The door of our vacuum chamber is a 40 mm plate of 304 that lies over an opening 1120 mm wide. At pump-down the air loads it with 150 kN over a field 1281 mm high. A pressure glass of 260 mm lies flat on the plate over a hole of 220 mm, both centred 1650 mm above the floor, so the door should bow as little as we can manage.

Please design the stiffener for its front. Four go on each door, level, at heights of 1080, 1380, 1860 and 2040 mm, which makes 48 a year.

Measure from the plate's front face and its vertical middle line. The door's sheet cover is 68 mm in front. The upper hinge leaf lies in a milled bed that ends 500 mm left of the middle, at the height of the third stiffener. A bar behind the door handle starts 461 mm right of the middle, with its back 60 mm in front of the plate, and crosses the two lower stiffeners.

Stiffness is what counts here, so I put the metal as far from the plate as the cover allows. The rib is 60 mm deep and 20 mm thick, and 8 mm stay free in front of it. The plate alone has 6.8 million mm⁴ (1281 × 40³/12). With four ribs the section has about 19.2 million, so over its middle 840 mm, but for the glass's hole, the door is 2.8 times as stiff. Through the middle of the hole 1061 mm of plate is left: 5.7 million alone and about 17.9 million with the ribs, 3.2 times as much.

The rib is 980 mm long. Its left end stops 10 mm before the hinge leaf's bed. Over the last 70 mm each end slopes down to 15 mm. Where the handle's bar begins, the rib is only 34 mm deep and clears it by 26 mm; at full depth it would touch. Both ends are alike, so it fits either way round.

It is laser-cut from 304, the same steel as the plate, and welded on. The door's sealing face and the glass's seat on the front are machined afterwards, because the welds pull the plate and the glass could crack on a warped seat.

The model, in CadQuery:

```python
"""Door rib."""

import cadquery as cq

DOOR_RIB_T = 20

result = (
    cq.Workplane("XY")
    .polyline([(-490, 0), (-490, -15), (-420, -60), (420, -60), (490, -15), (490, 0)])
    .close()
    .extrude(DOOR_RIB_T / 2, both=True)
)
```
